Three of these levers, 900,000 a year, work the poles of a miniature circuit breaker and are joined by a bar across their tips. Each turns on a 2 mm steel pin in a recess 8.8 mm wide and 13.6 mm round, from 45° below straight forward (off) to 45° above (on); a 1.5 mm wire link hooks in 3.5 mm from the axis, 85° above the lever's line, and pushes with up to 16 N, 21° past dead centre when on. The bar's slots, 8.5 × 1.6 mm, run from 7.2 to 11.8 mm from the axis, and 50 N at the bar's end puts 53 N on an outer lever at 12.8 mm; opposite the link, a 0.35 mm spring leg, 2.5 mm below the axis when off and 4.8 mm from the lever's middle, presses it toward off with up to 4.2 N mm. Spring and link have room beside the drum: round a 4 mm boss at the pin, the recess is hollowed out 12.6 mm across, to 7.7 mm from the lever's middle on each side.

When on, the link's push must hold the lever against its stop. Past dead centre it gives at least 16 N × 3.5 mm × sin 21° = 20 N mm, well above the return spring's 4.2 N mm.

The lever is injection moulded in PA6-GF30 V0, which is stiff and keeps the hand insulated from the mechanism. Its drum, 13 mm across and 8.4 mm wide, fills the recess with 0.3 mm round it and 0.2 mm a side. Solid, it would sink and warp, so it is cored from both sides to a 1.6 mm web, with 1.2 mm round the pin and 1.4 mm at the rim. A 1.6 mm peg on one face takes the spring's leg.

A tongue 1.6 mm thick enters the bar, and barbs 0.2 mm oversize bite into the slot. The tongue's root is the weak place: 53 N × 5.7 mm / 3.4 mm³ = 89 MPa, close to the strength of moist PA6-GF30. It is to be tested.

CAD program (OpenSCAD, mm):

```openscad
// Handle.

$fn = 96;

DRAFT = 0.6;
DRUM_R = 6.5;
DRUM_W = 8.4;
LEVER_T = 3.3;
TONGUE_T = 1.6;
BAR_R = 12.8;
PIVOT_D = 2;
RUNNING = 0.15;
CRUSH = 0.2;
CRANK = 3.5 * [cos(85), sin(85)];  // the handle stands 21 degrees past dead centre when on
LINK_D = 1.5;

CORE_Z = 0.8;  // floor of the cores
SLOT_R = 3.7;
SLOT_W = 2.8;
eps = 0.01;

// Convex profile, full size at z = 0, with draft towards both faces of the drum.
module drafted() {
    hull() {
        linear_extrude(eps, center = true) children();
        linear_extrude(DRUM_W, center = true)
            offset(delta = -DRUM_W / 2 * tan(DRAFT)) children();
    }
}

module barb() {
    root = (TONGUE_T + CRUSH) / 2;
    tip = root - 0.8 / tan(80);
    polygon([[-0.4, -root], [0.4, -tip], [0.4, tip], [-0.4, root]]);
}

// Radius of a drafted core of diameter d at height z.
function core_r(d, z) = d / 2 + (z - DRUM_W / 2) * tan(DRAFT);

module core(d) {
    top = DRUM_W / 2 + eps;
    translate([0, 0, CORE_Z])
        cylinder(h = top - CORE_Z, r1 = core_r(d, CORE_Z), r2 = core_r(d, top));
}

module core_slot(start, end) {
    top = DRUM_W / 2 + eps;
    r1 = core_r(SLOT_W, CORE_Z);
    r2 = core_r(SLOT_W, top);
    rotate(start)
        rotate_extrude(angle = end - start)
            polygon([
                [SLOT_R - r1, CORE_Z], [SLOT_R + r1, CORE_Z],
                [SLOT_R + r2, top], [SLOT_R - r2, top]
            ]);
    for (a = [start, end])
        rotate(a) translate([SLOT_R, 0, 0]) core(SLOT_W);
}

difference() {
    union() {
        drafted() circle(DRUM_R);
        drafted() translate([0, -LEVER_T / 2]) square([7.1, LEVER_T]);
        drafted() translate([7, -TONGUE_T / 2]) square([BAR_R - 1 - 7, TONGUE_T]);
        for (x = [BAR_R - 2.5, BAR_R - 1.5])  // barbs that bite into the tie bar
            drafted() translate([x, 0]) barb();

        // peg for the return spring
        translate([4.95, 0, -5.6])
            cylinder(h = 5.6 - DRUM_W / 2 + eps, d = 1.6);
    }

    // cored to an even wall
    for (m = [0, 1])
        mirror([0, 0, m]) {
            core_slot(140, 315);
            translate([3.5, 2.2, 0]) core(2.2);
        }

    cylinder(h = 10, d = PIVOT_D + RUNNING, center = true);
    translate(CRANK) cylinder(h = 10, d = LINK_D + RUNNING, center = true);
}
```
